An electric robot chassis has a steel cage with a load-bearing rail along each upper side. The rail also carries two motor controllers. We need 200 rails a year.

Positions are from the middle of the rail's length and its top face.
- It fits between two 30 × 30 mm cross tubes whose facing sides are 940 mm apart, with all tops flush.
- A 30 × 30 mm post supports it from below at the middle; the post's top is 30 mm down.
- Two controllers hang against the inboard face, centred 212 mm either side of the middle. Each has two M6 bolts, 208 mm apart and 15 mm down. The bolts enter from outboard and are fully tightened.
- The two rails may carry the whole 500 kg payload, spread along them: 2.45 kN each.
- It stays in the cage for good and is used outdoors.

The post splits the rail into two clear spans of 455 mm. With 2.45 kN spread over 940 mm, the bending moment is about 68 N m. A 30 × 30 × 3 mm S355 box tube then sees about 27 MPa, and it matches the height of the cross tubes for welding.

The tube is sawn square to 940 mm and drilled for the four controller bolts, at 108 and 316 mm either side of the middle. The holes lie at mid-height, where bending stress is lowest.

A tightened bolt would crush a hollow tube. The outboard wall therefore has a 6.6 mm hole for the bolt alone, and the inboard wall a 10.2 mm hole. A 10 mm spacer sleeve goes in through the larger hole and bears on the inside of the outboard wall. Paint follows welding, with the 10.2 mm holes plugged: a coat 0.1 mm thick would close them to 10 mm and stop the sleeve.

The model, in FreeCAD:

```python
"""Top rail, along Z. The origin is the centre of the tube, 15 below its top face; +Y is outboard, and -X is up."""

import FreeCAD as App
import Part
from FreeCAD import Vector

SIDES = (1, -1)
CLEAR = {3: 3.4, 4: 4.5, 5: 5.5, 6: 6.6, 8: 9, 10: 10.5, 12: 12.5, 14: 14.5}  # holes for screws, ISO 273 up to M10, closer above
TUBE, TUBE_R = 30, 4
TUBE_WALL = 3
CAGE_L = 1000
RAIL_L = CAGE_L - 2 * TUBE
CONTROLLER_X = 212
CONTROLLER_BOLT_X = 104
RAIL_SPACER_D = 10  # inside the rail, so that the bolt does not crush it
RAIL_HOLES = [a * CONTROLLER_X + b * CONTROLLER_BOLT_X for a in SIDES for b in SIDES]


def rounded_bar(width, height, radius, length):
    bar = Part.makeBox(width, height, length, Vector(-width / 2, -height / 2, -length / 2))
    return bar.makeFillet(radius, [e for e in bar.Edges if e.BoundBox.ZLength > length / 2])


def box_section(length, width=TUBE, height=TUBE, wall=TUBE_WALL, radius=TUBE_R):
    outer = rounded_bar(width, height, radius, length)
    inner = rounded_bar(width - 2 * wall, height - 2 * wall, radius - wall, length)
    return outer.cut(inner)


rail = box_section(RAIL_L)
for z in RAIL_HOLES:
    rail = rail.cut(Part.makeCylinder(CLEAR[6] / 2, TUBE, Vector(0, 0, z), Vector(0, 1, 0)))
    rail = rail.cut(Part.makeCylinder((RAIL_SPACER_D + 0.2) / 2, TUBE, Vector(0, 0, z), Vector(0, -1, 0)))

result = rail
Part.show(result)
```
